Between a motor's rear bracket and the round cover over its encoder, a seal must keep out coolant mist and a little oil. The cover's wall stands on it from 117 to 122 mm diameter, with two ears that reach 73 mm from the axis; two 8 mm feet on a 134 mm circle, opposite each other, hold the cover 1.6 mm off the bracket, parts inside reach out to 56 mm from the axis, and drain slots in the bracket start at 83 mm. The cover comes off for service, and 3,000 seals a year are needed.

Oil in the mist points to nitrile rubber. A flat ring does the job, cut from 2 mm self-adhesive sheet on a steel-rule die; stuck to the bracket, it stays there when the cover is lifted.

The feet fix the gap at 1.6 mm, so 2 mm sheet is squeezed by 20% however hard the screws are pulled.

A bore of 114 mm leaves 1.5 mm of rubber inside the cover's wall and just clears the parts within. The outside is 150 mm: 2 mm beyond the ears and 8 mm short of the drains. Two 9 mm holes let the feet through with 0.5 mm all round, so the rubber isn't trapped under them.

CAD program (FreeCAD, mm):

```python
"""Encoder gasket."""

import FreeCAD as App
import Part
from FreeCAD import Vector
from math import cos, radians, sin

HOOD_PCD = 134
HOOD_GASKET = (114, 150, 9)
GASKET_T = 2


def circle_of(pcd, count=4, start=45):
    return [Vector(pcd / 2 * cos(radians(a)), pcd / 2 * sin(radians(a)), 0) for a in (start + i * 360 / count for i in range(count))]


def ring(bore, outside, length):
    return Part.makeCylinder(outside / 2, length).cut(Part.makeCylinder(bore / 2, length))


part = ring(*HOOD_GASKET[:2], GASKET_T)
holes = [Part.makeCylinder(HOOD_GASKET[2] / 2, GASKET_T, p) for p in circle_of(HOOD_PCD, 2, 0)]

result = part.cut(holes)
Part.show(result)
```
